A robot's wrist hangs on a fixed axle, 50.02 mm in diameter, in two 32010 taper roller bearings. A levelling link pulls on the wrist well to one side, so the bearings must stand apart.

- Keep the two inner rings 48 mm apart, face to face.
- Carry the clamping force of one M10 end screw, about 25 kN, from one ring to the other.
- Touch only the inner rings: each has a rib of 65 mm outside diameter on the facing side, and the housing's bore round it is 80 mm.
- Slide over the axle by hand.
- The space is filled with grease.

200 are needed a year.

Length is what counts: the spacer sets where the second inner ring stops, and both faces must be parallel or the rings tilt. It is cut from thick C45 tube and faced to 48 mm.

The bore is 50.2 mm, so it slides freely over the axle's press-fit journal. The outside is 59 mm, inside the rings' 65 mm ribs, so it can't reach the rollers or cages. That leaves a wall of 4.4 mm. After 0.8 mm chamfers each face is flat from 51.8 to 57.4 mm. The rings' own bore corners are rounded by 1 to about 1.6 mm, so contact may start only at 53.2 mm, which leaves about 365 mm². The screw's 25 kN gives up to 69 MPa there, which C45 takes without hardening.

It needs no coating, since it lives in grease; a film of oil protects it until assembly.

The model, in FreeCAD:

```python
"""Wrist spacer."""

import FreeCAD as App
import Part
from FreeCAD import Vector

LEAD_IN = 0.8
WRIST_JOINT = {"bore": 50, "span": 48}  # 32010

outside = Part.makeCylinder((WRIST_JOINT["bore"] + 9) / 2, WRIST_JOINT["span"])
bore = Part.makeCylinder((WRIST_JOINT["bore"] + 0.2) / 2, WRIST_JOINT["span"] + 2, Vector(0, 0, -1))
piece = outside.cut(bore)

# a chamfer on each outside square corner
rims = [e for e in piece.Edges if isinstance(e.Curve, Part.Circle)]
piece = piece.makeChamfer(LEAD_IN, rims)

result = piece
Part.show(result)
```
